Design the sleeve on which a pump's cartridge seal is built. It slips over the plain 32 mm shaft and turns with it.

Heights count from the pump head's top. An O-ring 32 × 3 seals the sleeve to the shaft. A spring, 52 mm outside, stands on the sleeve at −52 mm. Above it a carrier slides on 44 mm diameter; its two 4 mm drive pins stand in the sleeve 29 mm from the axis. The ceramic ring in the carrier has a 42 mm bore and its back at −23 mm; it must be stopped after moving 2 mm down. The fixed ceramic ring above has a 41 mm bore.

A locking collar sits from 14 to 26 mm. At 20 mm three M6 screws pass from it to the shaft, and three 4 mm dogs, midway between them, hold the sleeve. The coupling begins at 28 mm.

Water at 25 bar, chlorinated, to 80 °C, fills the 80 mm bore around the seal. Seal changes leave 87 mm between the shafts' ends. 1,500 a year.

The gap between the shafts sets the length: at 86 mm the sleeve passes with 1 mm to spare. It runs from −60 mm to the collar's top at 26 mm, 2 mm under the coupling. It is drilled and turned from 70 mm round bar of 316, because chlorinated water reaches it; the usual hollow bar for a 66 mm foot has a bore of 36 mm or more, too wide for this shaft.

The outside has three steps. The foot is 66 mm in diameter and 8 mm thick; it carries the spring and holds the pressed-in drive pins. Next comes the 44 mm diameter for the carrier. It ends at −25 mm, where its step stops the ceramic ring after 2 mm. Above that the sleeve is 39 mm, which clears the fixed ring by 1 mm all round.

The bore has 0.04 mm radial clearance on the shaft, with the O-ring's groove in the foot, where the wall is thickest.

Pressure lifts the sleeve with 2.5 × π × (22² − 16²) = 1.8 kN. Three holes of 4.4 mm take the collar's dogs, and three of 6.4 mm let the M6 screws through to the shaft.

The part in build123d (millimetres):

```python
"""Seal sleeve. The carrier slides on its balance diameter, whose step is the seal ring's stop.
z = 0 is the foot's underside, 60 mm under the pump head's top."""

import math
from build123d import *

PRESS = 0.02
SHAFT_R = 16
FACE_Z = -13
SEAL_RING_H = 10
BALANCE_R = 22
CARRIER_R = 33
SEAL_SPRING_Z = -52
SEAL_TRAVEL = 2
SEAL_SLEEVE_Z, SEAL_SLEEVE_L, SEAL_SLEEVE_R, SHAFT_GROOVE = -60, 86, 19.5, (18.3, 2.1, 5.9)
DRIVE_PIN, DRIVE_PIN_IN, DRIVE_PIN_R = (4, 28), 5.5, 29
SET_SCREW_Z = 20
SET_SCREWS = (90, 210, 330)
SET_SCREW_HOLE = 6.4
COLLAR_SCREWS = (30, 150, 270)
DOG_HOLE = 4.4
CUT = Mode.SUBTRACT


def around(count, r=0, z=0, start=0):
    return [Rot(0, 0, start + 360 * k / count) * Pos(r, 0, z) for k in range(count)]


def radial(angle, r, z):
    """A place whose z axis points away from the pump's axis."""
    return Rot(0, 0, angle) * Pos(r, 0, z) * Rot(0, 90, 0)


def rounded(points):
    """For each corner of a closed line its point, or the start, middle and end of its arc."""
    spots, result = [Vector(*point[:2]) for point in points], []
    for k, (spot, (_, _, *radius)) in enumerate(zip(spots, points)):
        if not any(radius):
            result.append([spot])
            continue
        back, ahead = ((spots[(k + step) % len(spots)] - spot).normalized() for step in (-1, 1))
        half = math.radians(back.get_angle(ahead)) / 2
        reach, bow = radius[0] / math.tan(half), radius[0] / math.sin(half) - radius[0]
        result.append([spot + back * reach, spot + (back + ahead).normalized() * bow, spot + ahead * reach])
    return result


def outline(*points, on=Plane.XZ):
    bends = rounded(points)
    with BuildSketch(on) as sketch:
        make_face([*[Edge.make_three_point_arc(*bend) for bend in bends if bend[1:]],
                   *[Edge.make_line(a[-1], b[0]) for a, b in zip(bends, [*bends[1:], bends[0]]) if (a[-1] - b[0]).length > 1e-6]])
    return sketch.sketch


def turned(*points):
    with BuildPart() as body:
        revolve(outline(*points), Axis.Z)
    return body.part


def ring(inner, outer, height, z=0):
    return turned((inner, z), (outer, z), (outer, z + height), (inner, z + height))


def groove_in(wall, groove):
    """The room of a groove in a wall of this radius."""
    floor, low, high = groove
    return ring(*sorted((floor, wall + math.copysign(0.5, wall - floor))), high - low, low)


def copies(shape, places):
    return [place * shape for place in places]


def drills(places, d, depth, lead=1):
    """Drilled holes with their points; the places' z axes point out of the metal."""
    return copies(turned((0, lead), (d / 2, lead), (d / 2, -depth), (0, -depth - 0.3 * d)), places)


def seal_sleeve_holes():
    """For the set screws and the dogs of the collar's screws: each (place, diameter)."""
    return [(radial(angle, SEAL_SLEEVE_R, SET_SCREW_Z - SEAL_SLEEVE_Z), d) for angles, d in ((SET_SCREWS, SET_SCREW_HOLE), (COLLAR_SCREWS, DOG_HOLE)) for angle in angles]


bore, foot, step = SHAFT_R + 0.04, SEAL_SPRING_Z - SEAL_SLEEVE_Z, FACE_Z - SEAL_RING_H - SEAL_TRAVEL - SEAL_SLEEVE_Z
with BuildPart() as sleeve:
    add(turned((bore + 0.5, 0), (CARRIER_R, 0), (CARRIER_R, foot), (BALANCE_R, foot), (BALANCE_R, step - 1), (BALANCE_R - 0.4, step), (SEAL_SLEEVE_R, step),
               (SEAL_SLEEVE_R, SEAL_SLEEVE_L - 0.5), (SEAL_SLEEVE_R - 0.5, SEAL_SLEEVE_L), (bore, SEAL_SLEEVE_L), (bore, 0.8)))
    add(groove_in(bore, SHAFT_GROOVE), mode=CUT)
    add(drills(around(2, DRIVE_PIN_R, foot), DRIVE_PIN[0] - PRESS, DRIVE_PIN_IN), mode=CUT)
    add([hole for place, d in seal_sleeve_holes() for hole in drills([place], d, 6)], mode=CUT)

result = sleeve.part
```
